Please design the bearing for a small plastic spindle that sticks out of a gearbox cover. Each robot has three: one carries the side brush, two carry toothed climbing wheels. That makes 600,000 a year.

The spindle is moulded with draft: it is 6.92 mm across at the cover's inner face and 6.78 mm at the outer end of the cover's boss. It turns at up to 300 rpm. The cover's inner face is the datum. From there a round boss runs outward for 6.65 mm and is 13 mm across at its end; we'll core it to suit you. The gear's shoulder turns just inside the datum, so the bearing can't come out that way once the box is shut.

Worst load: 26 N sideways on a climbing wheel, acting 8.4 mm out from the datum, at 160 rpm. Dust, hair and some damp outside. Nobody will ever oil it.

No one will oil it, so the bearing must bring its own oil. Bronze pressed from powder, sintered and soaked does that, and a plain sleeve comes off the press in its final shape.

The bore is 7 mm, which leaves 0.08 mm on the spindle at the datum and, because the spindle tapers, about 0.2 mm at the sleeve's outer end. The outside is 10 mm: a 1.5 mm wall in the sleeve and the same in the 13 mm boss. The length is 5.5 mm, so the boss keeps a lip of just over 1 mm at its outer end. The sleeve sits between that lip and the gear's shoulder.

The load overhangs. 26 N spread over 7 × 5.5 mm is only 0.7 MPa, but it acts 5.65 mm from the sleeve's middle. The tilt adds 6 × 147 / (7 × 5.5²) = 4.2 MPa at the edge. At 160 rpm the surface moves at 0.06 m/s, which is light duty for oiled bronze.

The part in FreeCAD (millimetres):

```python
"""Bush."""

import FreeCAD as App
import Part
from FreeCAD import Vector

BUSH = (7, 10, 5.5)


def make_bush():
    bore, outside, length = BUSH
    bush = Part.makeCylinder(outside / 2, length)
    return bush.cut(Part.makeCylinder(bore / 2, length))


result = make_bush()
Part.show(result)
```
